A getter pump hangs from this flange on a DN100 CF port (ISO 3669): 152 mm outside, sixteen M8 bolts on 130.3 mm, copper gasket in a 120.6 mm recess, knife edge at 115.3 mm. A feedthrough is welded into its centre from the vacuum side, with a neck 19.05 mm outside, 0.875 mm thick and 14.8 mm long above a 28.6 mm shoulder on the air side; a ring on the inner floor takes six M3 screws that enter 4.3 mm, on a 43.5 mm radius at -10°, 40° and every 120° from each, with the first bolt at 11.25°. It must bear 450 °C bakes, 1,040 N of air load and an estimated 350 N/mm of gasket force, let test helium reach the gasket, weigh 1.6 kg at most and be reusable; 200 are needed a year.

Gasket force and weight pull against each other here. A plain 20 mm disc would weigh over 2 kg, so the rim is 10 mm thick and a 6 mm cone on the air side stiffens the middle, where the feedthrough is welded. The cone's foot is 112 mm across, inside the bolt heads, and its 40 mm flat top seats the feedthrough's shoulder.

I turn it from a forged 316LN blank, then drill and mill it. Bar won't do: its inclusions run lengthwise, here from vacuum to air, and can leak. The knife flank is ground last with the flange rotating, so that marks run round the seal and not across it.

Round the 19.1 mm port, a well 2 mm deep leaves a lip 0.95 mm thick. That is close to the neck's 0.875 mm, so both edges melt together in one edge weld.

Two radial grooves, 1.5 mm wide and deep, lead helium to the gasket between bolts. The M3 holes are blind, drilled 7.5 mm deep, and leave about 3 mm of wall to the air side. Four 6.8 mm holes lie on a 136 mm circle.

CAD program (CadQuery, mm):

```python
"""Flange."""

from math import cos, radians, sin, tan
import cadquery as cq

FLANGE_D, FLANGE_T, FLANGE_CHAMFER = 152, 10, 0.8  # half as thick as a standard blank
BOLTS, BOLT_CIRCLE, BOLT_HOLE, BOLT_SINK = 16, 130.3, 8.4, 9.8
RECESS_D, RECESS_DEPTH = 120.6, 1.2
KNIFE_D, KNIFE_DEPTH, KNIFE_SLOPE, KNIFE_BACK = 115.3, 0.65, 20, 70
SMALL_HOLES, SMALL_CIRCLE, SMALL_HOLE = 4, 136, 6.8
LEAK_ANGLE, LEAK_W, LEAK_DEPTH = 225, 1.5, 1.5
LEAK_GROOVES = 2  # the second lies opposite
HUB_D, HUB_FOOT_D, HUB_H = 40, 112, 6  # cone on the air side: keeps the bolts from straining the port's weld
WELL_D = 53
WELL_DEPTH, LIP_D, PORT_D, PORT_CHAMFER = 2, 21, 19.1, 0.4  # port for the feedthrough; its lip is as thick as the weld neck
BASE_DRILL_DEPTH, BASE_TAP_DEPTH, BASE_MOUTH = 7.5, 6.5, 3.8  # full thread to 5, for a screw that enters 4.3
SCREWS = {2: (0.4, 2.4, 3.8, 4.6, 1.9), 2.5: (0.45, 2.9, 4.7, 5.6, 2.8), 3: (0.5, 3.4, 5.5, 6.4, 3.1)}
BASE_M = 3
TURN = -15
BASE_SCREW_R = 43.5
BASE_SCREW_SPREAD = 25
TIE_ANGLE = 30


def polar(r, angle):
    return r * cos(radians(angle)), r * sin(radians(angle))


def circle_of(r, count, start=0):
    return [polar(r, start + 360 / count * k) for k in range(count)]


def base_screw_places(turn=0):
    return [p for side in (-1, 1) for p in circle_of(BASE_SCREW_R, 3, turn + TIE_ANGLE + side * BASE_SCREW_SPREAD)]


def seal_profile():
    """Radius and height of the CF recess: wall, knife edge, floor."""
    wall, tip = RECESS_D / 2, KNIFE_D / 2
    return [(wall, 0), (wall, -KNIFE_DEPTH - (wall - tip) * tan(radians(KNIFE_SLOPE))), (tip, -KNIFE_DEPTH),
            (tip - (RECESS_DEPTH - KNIFE_DEPTH) / tan(radians(KNIFE_BACK)), -RECESS_DEPTH)]


profile = [
    (0, -RECESS_DEPTH),
    *reversed(seal_profile()),
    (FLANGE_D / 2 - FLANGE_CHAMFER, 0),
    (FLANGE_D / 2, -FLANGE_CHAMFER),
    (FLANGE_D / 2, -FLANGE_T + FLANGE_CHAMFER),
    (FLANGE_D / 2 - FLANGE_CHAMFER, -FLANGE_T),
    (HUB_FOOT_D / 2, -FLANGE_T),
    (HUB_D / 2, -FLANGE_T - HUB_H),
    (0, -FLANGE_T - HUB_H),
]
recess_floor = cq.Workplane("XY", origin=(0, 0, -RECESS_DEPTH))
well = recess_floor.circle(WELL_D / 2).circle(LIP_D / 2).extrude(-WELL_DEPTH)

flange = (
    cq.Workplane("XZ")
    .polyline(profile)
    .close()
    .revolve(360, (0, 0), (0, 1))
    .cut(well)
    .faces("<Z")
    .workplane()
    .cskHole(PORT_D, PORT_D + 2 * PORT_CHAMFER, 90)
)
flange = (
    flange.copyWorkplane(cq.Workplane("XY"))
    .polarArray(BOLT_CIRCLE / 2, 180 / BOLTS, 360, BOLTS)
    .cskHole(BOLT_HOLE, BOLT_SINK, 90)
    .polarArray(SMALL_CIRCLE / 2, 0, 360, SMALL_HOLES)
    .hole(SMALL_HOLE)
    # the grooves lead test helium to the gasket
    .polarArray((RECESS_D + FLANGE_D) / 4, LEAK_ANGLE, 360, LEAK_GROOVES)
    .slot2D((FLANGE_D - RECESS_D) / 2 + LEAK_W, LEAK_W)
    .cutBlind(-LEAK_DEPTH)
)
result = (
    flange.copyWorkplane(recess_floor)
    .pushPoints(base_screw_places(TURN))
    .cskHole(BASE_M, BASE_MOUTH, 90, BASE_TAP_DEPTH)
    .pushPoints(base_screw_places(TURN))
    .hole(BASE_M - SCREWS[BASE_M][0], BASE_DRILL_DEPTH)
)
```
